This is one live conductor of a busbar trunking length: 63 A, at most 1.5 mΩ per metre at 70 °C, and cheap in metal, since 120,000 are needed a year. It stands on edge in an insulating slot 3.6 mm wide and 3.3 mm deep, with a moulded pocket passing 10.4 mm above its foot and the outlets' moulded shrouds bridging it at 9.2 mm, and slides there as it warms. Contact saddles of 0.5 mm sheet, with an inside bend radius of 1 mm, fold over its top edge and must measure 4.2 mm over both sides. The casing is 2996 mm long; at each end, the joint's contact fingers grip as far as 43.5 mm inside the casing's end and need 6 mm of grip even after the bar has moved 2 mm. Two 2 mm pins cross it 5 mm above its foot, 1628.8 and 1663.2 mm from one casing end.

Aluminium 6101-T6 conducts at rather more than half of copper's rate, at a third of its weight and a fraction of its price, so it wins on metal cost. The bar is extruded, aged, sawn and drilled.

The saddles fix the thickness: 4.2 less two sheets of 0.5 leaves 3.2 mm, which also slides in the 3.6 mm slot. A height of 9 mm passes 0.2 mm under the shrouds and 1.4 mm under the pocket, and gives 27.9 mm² after the corners are rounded to 1 mm, the saddles' own bend radius. Resistance at 70 °C is 0.0313 x 1.2 / 27.9, or 1.35 mΩ per metre.

Each end lies 35 mm inside the casing's. The fingers then overlap it by 8.5 mm, and 6.5 mm remain after 2 mm of movement.

The pin holes are 2.2 mm, close enough to fix the bar near its middle. They leave 20.9 mm² locally, or 3.0 A/mm² at full current.

The part in build123d (millimetres):

```python
"""Bar. x runs from one casing end; z = 0 is the face of the casing's front sheet, 16.2 mm above the bar's foot."""

from build123d import *

LENGTH = 3000
DEPTH = 27.5
BUTT = 2  # from a cut end to the joint's middle
CASING_L = LENGTH - 2 * BUTT
LIP = 9
SHEET = 0.8
BACK = LIP - DEPTH
THIN = 1.5
BAR_T, BAR_H, BAR_R, BAR_END = 3.2, 9, 1, 35  # 27.9 mm2
ANCHOR_X = 17.2
ANCHOR_Z = -11.2
BAR_HOLE = 2.2
BAR_FOOT = BACK + SHEET + THIN
FIRST_OUTLET, OUTLET_PITCH, OUTLETS = 146, 500, 6
OUTLET_XS = [FIRST_OUTLET + i * OUTLET_PITCH for i in range(OUTLETS)]
ANCHOR_XS = [OUTLET_XS[3] - ANCHOR_X, OUTLET_XS[3] + ANCHOR_X]

with BuildPart() as bar:
    with BuildSketch(Plane.YZ.offset(BAR_END)), Locations((0, BAR_FOOT + BAR_H / 2)):
        RectangleRounded(BAR_T, BAR_H, BAR_R)
    extrude(amount=CASING_L - 2 * BAR_END)
    with Locations(Plane.XZ), Locations(*[(x, ANCHOR_Z) for x in ANCHOR_XS]):
        Hole(BAR_HOLE / 2)

result = bar.part
```
